- Inner side wall of the right knee drive module, next to the wearer's thigh. It ties the drive housing to a sliding thigh rail.
- Datum: knee axis; x up the thigh to the module's end at 184, y forward.
- Housing: 7 mm spigots, 1.4 high, at x = 46.5, y = ±26; M4 threads at x = 54 and 174.5, y = ±24. The drum is 94 mm across.
- Rail guide at y = 45: an 8 × 48 mm tenon, 1.5 high, centred at x = 157; M5 at x = 140 and 174.
- Length lock: four 3 mm pins at x = 155 and 165, y = 33.5 and 56.5, which pass into the rail; a 5 mm rod at x = 160, y = 45.
- Front cover: 2 mm sheet, outer face at y = 64.9, turning 55 degrees round the knee.
- Cuff carrier on the outside: M4 at x = 123 and 159, y = -24 and 18.
- Axis cap: 10 mm shank.
- Loads: up to 2.5 kN on a spigot, 3.4 kN through the lock pins.
- 60 a year.

This wall is a shear plate: force comes in at two spigots and leaves through four pins. I use 3 mm 7075-T6, laser-cut and then grooved and drilled, because the outline is free-form but the seats need a cutter.

The spigots sit in blind pockets 1.5 mm deep. Less their chamfer, 1.1 mm bears, so 2.5 kN gives 2,500 / (7 × 1.1) = 325 MPa, under the alloy's yield of about 500. The M4 screws then only hold the plate on. The lock pins pass through its full thickness: 850 N each on 3 × 3 mm is 94 MPa.

A pocket for the guide's tenon takes the rail's twist off its M5 screws. The front cover slides into a 2.2 mm groove, also 1.5 deep, behind a 1 mm lip, so no cover screw is needed on this face. The M4 housing screws are countersunk, since the cuff and the wearer's thigh lie against this side. Round the knee the outline is a 50 mm radius, 3 mm outside the drum.

CAD program (build123d, mm):

```python
"""Right knee inner plate. The origin is on the knee axis, with x up the thigh and z = 0 on the wearer's side.
It is drawn with its front toward +y and mirrored at the end, so the finished plate's front is toward -y."""

from functools import cache
from math import atan2, copysign, cos, degrees, radians, sin, tan
from build123d import *

THIGHS = (370, 490)
CLEAR = {2.5: 2.9, 3: 3.4, 4: 4.5, 5: 5.5, 6: 6.6, 8: 9, 10: 10.2}
SUNK_HEAD = 2.24  # ISO 10642, times d
SLIDE = 0.1
MODULE_L = 184
MODULE_R = 50
FRONT = 66
REAR = -33
PLATE_T = 3
HIP_NOSE_R, HIP_NOSE_X, HIP_COVER_TURN = 108, 40, 21
KNEE_NOSE_R, KNEE_NOSE_TURN, KNEE_COVER_TAIL = 32, 55, 16
KNEE_CORNER = (FRONT * cos(radians(KNEE_NOSE_TURN)) - MODULE_R) / sin(radians(KNEE_NOSE_TURN))
KNEE_NOSE_X = KNEE_CORNER + KNEE_NOSE_R * tan(radians(KNEE_NOSE_TURN / 2))
FRONT_T, FRONT_END, GROOVE_LIP, GROOVE_DEPTH = 2, 181, 1, 1.5
FRONT_Y = FRONT - GROOVE_LIP - SLIDE
COVER_ROW = [(x, 12) for x in (57, 108, 158, 172)]
COVER_SCREWS = {"hip": COVER_ROW, "knee": [*COVER_ROW, (160, -18)]}
CAP_SEAT = 10
RAIL_Y = 45
RAIL_BOLTS = (142, 175)
KEY_W = 8
KEY_X = (133, 181)
KEY_SCREWS = (140, 174)
TENON_W = 14
LOCK_AT = (140, 12)
SCALE_X = 45
SCALE_STEP = 5
SIGHT_Y = 37.5
INDEX_D = 3
INDEX_Y = 11.5
ROD_X = 160
ROD_D = 5
GUARD_SCREW = [(-28, 0)]
HOOK_Y = -36
HOOK_SCREWS = (-7, 7)
POST_D = 11
POSTS = [(x, y) for x in (54, 174.5) for y in (-24, 24)]
SPIGOT_X = 46.5
SPIGOT_D = 7
SPIGOTS = [(SPIGOT_X, y + copysign(POST_D - SPIGOT_D, y) / 2) for _, y in POSTS[:2]]
BELT_PITCH = 3
BELT_TEETH = 90
TEETH = (36, 30)
MOTOR_X = (BELT_TEETH - sum(TEETH) / 2) * BELT_PITCH / 2
MOTOR_PCD = 42
CARRIER_X = 141
CARRIER_SCREWS = [(x, y) for x in (-18, 18) for y in (-24, 18)]
SEAT_AT = (122, -15)
SEAT_POST = 12
CUT, LOW, CENTRE = Mode.SUBTRACT, (Align.CENTER, Align.CENTER, Align.MIN), ((0, 0),)


def polar(r, angle, x=0):
    return x + r * cos(radians(angle)), r * sin(radians(angle))


def bolt_circle(pcd, count, first=0, x=0):
    return [polar(pcd / 2, first + 360 * k / count, x) for k in range(count)]


def rod(d, z0, z1, spots=CENTRE, on=Plane.XY, mode=Mode.ADD):
    with Locations(*[on.location * Pos(x, y, min(z0, z1)) for x, y in spots]):
        Cylinder(d / 2, abs(z1 - z0), align=LOW, mode=mode)


def bore(d, z0, z1, spots=CENTRE, on=Plane.XY):
    rod(d, z0, z1, spots, on, CUT)


def lead_in(d, z, size, spots=CENTRE, on=Plane.XY):
    """A 45 degree chamfer at the mouth z of a hole, which runs the way of size's sign."""
    with Locations(*[on.location * Pos(x, y, z) * Rot(0 if size > 0 else 180, 0, 0) for x, y in spots]):
        Cone(d / 2 + abs(size), d / 2, abs(size), align=LOW, mode=CUT)


def countersunk(d, z0, z1, spots=CENTRE, on=Plane.XY):
    bore(CLEAR[d], z0, z1, spots, on)
    lead_in(CLEAR[d], z0, (SUNK_HEAD * d - CLEAR[d]) / 2 * (1 if z1 > z0 else -1), spots, on)


def outline(*corners):
    """A sketch through corners (x, y) or (x, y, radius)."""
    points, ends = [Vector(*c[:2]) for c in corners], []
    for k, (p, c) in enumerate(zip(points, corners)):
        a, b, r = (points[k - 1] - p).normalized(), (points[(k + 1) % len(points)] - p).normalized(), c[2] if c[2:] else 0
        half = radians(a.get_angle(b)) / 2
        ends.append((p + a * r / tan(half), p + (a + b).normalized() * (r / sin(half) - r), p + b * r / tan(half)) if r else (p,))
    with BuildSketch() as sketch:
        with BuildLine():
            for before, here in zip(ends[-1:] + ends, ends):
                if (here[0] - before[-1]).length > 1e-6:
                    Line(before[-1], here[0])
                if here[1:]:
                    ThreePointArc(*here)
        make_face()
    return sketch.sketch


def oblong(x0, x1, y0, y1, r=0):
    return outline((x0, y0, r), (x1, y0, r), (x1, y1, r), (x0, y1, r))


def slot(a, b, width):
    with BuildSketch() as sketch:
        SlotCenterPoint(((a[0] + b[0]) / 2, (a[1] + b[1]) / 2), b, width)
    return sketch.sketch


def pierced(blank, *openings):
    """A sketch less its openings: other sketches, or round holes as (d, spots)."""
    with BuildSketch() as sketch:
        add(blank)
        for opening in openings:
            if isinstance(opening, tuple):
                with Locations(*opening[1]):
                    Circle(opening[0] / 2, mode=CUT)
            else:
                add(opening, mode=CUT)
    return sketch.sketch


def prism(sketch, z0, z1, on=Plane.XY, mode=Mode.ADD):
    extrude(on.offset(min(z0, z1)) * sketch, amount=abs(z1 - z0), dir=on.z_dir, mode=mode)


def pocket(sketch, z0, z1, on=Plane.XY):
    prism(sketch, z0, z1, on, CUT)


MOTOR_SCREWS = bolt_circle(MOTOR_PCD, 3, 180)  # clear of the belt's two runs
KEY_ENDS = KEY_X[0] + KEY_W / 2, KEY_X[1] - KEY_W / 2
INNER_PINS = [(x, y) for x in (-SCALE_STEP, SCALE_STEP) for y in (-INDEX_Y, INDEX_Y)]


def tenon(joint, play=0):
    ends, width = (RAIL_BOLTS, TENON_W) if joint == "hip" else (KEY_ENDS, KEY_W)
    return slot(*[(x, 0) for x in ends], width - play)


def front_path(joint):
    r, x, turn, tail = (HIP_NOSE_R, HIP_NOSE_X, HIP_COVER_TURN, []) if joint == "hip" else (KNEE_NOSE_R, KNEE_NOSE_X, KNEE_NOSE_TURN, [KNEE_COVER_TAIL])
    return [FRONT_END - x, (r - (FRONT - FRONT_Y) - FRONT_T, turn), *tail]


def flat_side_plate(joint, outer):
    with BuildSketch() as blank:
        Circle(MODULE_R)
        with BuildLine():
            if joint == "hip":
                touch, start = polar(MODULE_R, degrees(atan2(HIP_NOSE_R - FRONT, -HIP_NOSE_X))), (HIP_NOSE_X, FRONT)
                RadiusArc(touch, start, HIP_NOSE_R)
            else:
                touch, start = polar(MODULE_R, 90 + KNEE_NOSE_TURN), (KNEE_NOSE_X, FRONT)
                Line(touch, JernArc(start, (-1, 0), KNEE_NOSE_R, KNEE_NOSE_TURN) @ 1)
            Polyline(start, (MODULE_L, FRONT), (MODULE_L, REAR), (0, REAR), touch)
        make_face()
        fillet(blank.vertices().filter_by(lambda v: v.X > MODULE_L - 1), 1)
        fillet(blank.vertices().filter_by(lambda v: abs(v.Y - REAR) < 0.01 and v.X < MODULE_R), 6)
    openings = [(CLEAR[6], [(x, RAIL_Y) for x in RAIL_BOLTS])] if joint == "hip" else [(CLEAR[5], [(x, RAIL_Y) for x in KEY_SCREWS])]
    if outer:
        openings += [oblong(61, 120, -24, 4, 4), (4, [(MOTOR_X + x, y) for x, y in MOTOR_SCREWS if y > 4])]  # to the belt and the motor's screws
        openings += [(CLEAR[3], GUARD_SCREW)]
    openings += {("hip", True): [(CLEAR[5], [(x, HOOK_Y) for x in HOOK_SCREWS])],
                 ("hip", False): [],
                 ("knee", True): [(CLEAR[6], [LOCK_AT]), slot((SCALE_X, SIGHT_Y), (SCALE_X + THIGHS[1] - THIGHS[0], SIGHT_Y), 3)],
                 ("knee", False): [(CLEAR[4], [(CARRIER_X + x, y) for x, y in CARRIER_SCREWS]), (CLEAR[ROD_D], [(ROD_X, RAIL_Y)])]}[joint, outer]
    return pierced(blank.sketch, *openings), PLATE_T


def scale_ticks():
    return [((SCALE_X + x, SIGHT_Y - 2.5), (SCALE_X + x, SIGHT_Y - (8 if x % 10 == 0 else 6))) for x in range(0, THIGHS[1] - THIGHS[0] + 1, SCALE_STEP)]


@cache
def side_plate(joint, outer):
    """The front is toward +y; the outer plate shows its top, the inner one its underside."""
    out, inside = (PLATE_T, 0) if outer else (0, PLATE_T)
    straight, (r, turn), *tail = front_path(joint)
    y = FRONT_Y - FRONT_T / 2
    with BuildPart() as part:
        prism(flat_side_plate(joint, outer)[0], 0, PLATE_T)
        with BuildSketch(Plane.XY.offset(inside)):  # groove for the front cover
            with BuildLine():
                bend = JernArc(Line((FRONT_END, y), (FRONT_END - straight, y)) @ 1, (-1, 0), r + FRONT_T / 2, turn)
                if tail:
                    Line(bend @ 1, bend @ 1 + (bend % 1) * tail[0])
                offset(amount=FRONT_T / 2 + SLIDE)
            make_face()
        extrude(amount=GROOVE_DEPTH, both=True, mode=CUT)
        pocket(Pos(0, RAIL_Y) * tenon(joint), inside - GROOVE_DEPTH, inside + GROOVE_DEPTH)
        bore(SPIGOT_D, inside - GROOVE_DEPTH, inside + GROOVE_DEPTH, SPIGOTS)
        countersunk(4, out, inside, POSTS)
        bore(CAP_SEAT, 0, PLATE_T)
        if outer:
            bore(3, 0, PLATE_T, COVER_SCREWS[joint])
        elif joint == "hip":
            bore(SEAT_POST, 0, PLATE_T, [SEAT_AT])
        else:
            bore(INDEX_D + SLIDE, 0, PLATE_T, [(ROD_X + x, RAIL_Y + y) for x, y in INNER_PINS])
        if outer and joint == "knee":
            pocket(Sketch([oblong(x - 0.1, x + 0.1, y0, y1) for (x, y1), (_, y0) in scale_ticks()]), PLATE_T - 0.3, PLATE_T)
    return part.part


piece = side_plate("knee", False)

with BuildPart() as part:
    mirror(piece, about=Plane.XZ)

result = part.part
```
